- Insulates the underside of a cold bed in a lab robot, and shuts a deck opening against warm air from the heat sink below.
- Two equal pieces, one on the other, fill the 40 mm between deck and bed.
- Datum: deck's top face, at the heat sink's middle.
- Deck opening: x -66 to 30, y ±60.
- Bed: x ±32, y -196 to 138, at 4 °C; the air may reach 30 °C.
- An aluminium block, 40 x 112 mm, rises through the middle to the bed. A probe's leads leave its left face at z = 10 and go down at x = -29.
- Screw heads, 7 mm wide and 4 high, stand on the deck at (±42, ±68). An 8 mm drain tube passes at (0, 120).
- Side insulation stands on top, over x ±45 and back to y = 158.
- Cover walls: inside faces at x = -98.5 and 46.5, y = -197.5.
- 600 a year.

Two 20 mm layers fill the gap. Taking 0.04 W/(m K) for the foam, the bed's underside gains 0.04 x 0.064 x 0.334 x 26 / 0.04 = 0.6 W.

Each sheet is 121 x 353 mm. It overlaps the deck opening by 10 mm on the left and 15 on the right, to hold back the warm air below. At the rear it runs on to y = 158 to carry the side insulation.

The opening for the aluminium block is cut to its size, 40 x 112 mm, to leave no gap round it. A 20 mm wide notch on its left lets the probe's leads out and down. Five 10 mm holes clear the screw heads by 1.5 mm and the drain tube by 1 mm all round; the two on the right break through the edge. The two screw holes on the left leave 3 mm of foam between hole and deck opening. At 20 mm they would reach in to y = ±58, 2 mm into the opening, and let warm air rise through both layers and out beside the side insulation.

Only the lower layer needs the notch and the screw clearances, but one outline for both saves a second part. The upper notch, however, would leave 12 x 20 mm of the cold bed bare to the warm air, and water would condense there and drip toward the heat sink. So at assembly it is filled with a 13 x 20 mm offcut of the same sheet before the bed goes on, glued to the notch's sides, since the lower notch leaves it nothing to rest on; the probe's leads, at z = 10, stay below it. The model still lacks this offcut. The sheet is flat, so a laser cuts it from sheet without a tool.

The part in build123d (millimetres):

```python
"""Floor foam."""

from build123d import *

DRAIN_Y = 120
RACK_ENDS = (-200, 130)
SINK_SCREWS = [(x, y) for x in (-42, 42) for y in (-68, 68)]
UP = (0, 0, 1)
RIGHT = (1, 0, 0)
BACK = (0, 1, 0)
CUT, ORIGIN = Mode.SUBTRACT, [(0, 0)]


def on_z(z, points, at=(0, 0)):
    return [(a + at[0], b + at[1], z) for a, b in points]


def facing(point, way, x_dir=None):
    return Plane(origin=point, x_dir=x_dir, z_dir=way).location


def block(x0, x1, y0, y1, z0, z1, mode=Mode.ADD):
    with Locations(((x0 + x1) / 2, (y0 + y1) / 2, (z0 + z1) / 2)):
        Box(abs(x1 - x0), abs(y1 - y0), abs(z1 - z0), mode=mode)


def drill(points, out, d, depth, mode=CUT):
    with Locations(*[facing(p, out) for p in points]):
        Cylinder(d / 2, depth, align=(Align.CENTER, Align.CENTER, Align.MAX), mode=mode)


def boss(d, z0, z1, points=ORIGIN, mode=Mode.ADD):
    drill(on_z(z1, points), UP, d, z1 - z0, mode)


def bore(d, z0, z1, points=ORIGIN):
    boss(d, z0, z1, points, CUT)


def rect(a0, a1, b0, b1, r=0, grow=0):
    w, h = a1 - a0 + 2 * grow, b1 - b0 + 2 * grow
    with BuildSketch() as sketch, Locations(((a0 + a1) / 2, (b0 + b1) / 2)):
        RectangleRounded(w, h, r) if r else Rectangle(w, h)
    return sketch.sketch


def layer(sketch, axis, a, b, mode=Mode.ADD):
    """Extrudes a sketch from a to b along x (drawn in y, z), y (drawn in x, z) or z."""
    plane, way = {"x": (Plane.YZ.offset(a), RIGHT), "y": (Plane.XZ.offset(-a), BACK), "z": (Plane.XY.offset(a), UP)}[axis]
    extrude(plane * sketch, b - a, dir=way, mode=mode)


def foam_outline(left=-45):
    return rect(left, 45, RACK_ENDS[0] + 5, RACK_ENDS[1] + 28, 2)


with BuildPart() as p:
    layer(foam_outline(-76), "z", 0, 20)
    block(-20, 20, -56, 56, 0, 20, CUT)
    block(-33, 0, -10, 10, 0, 20, CUT)  # for the probe's leads; in the upper sheet an offcut fills it
    bore(10, 0, 20, [(0, DRAIN_Y)] + SINK_SCREWS)  # leaves 3 of foam between screw holes and deck opening

result = p.part
```
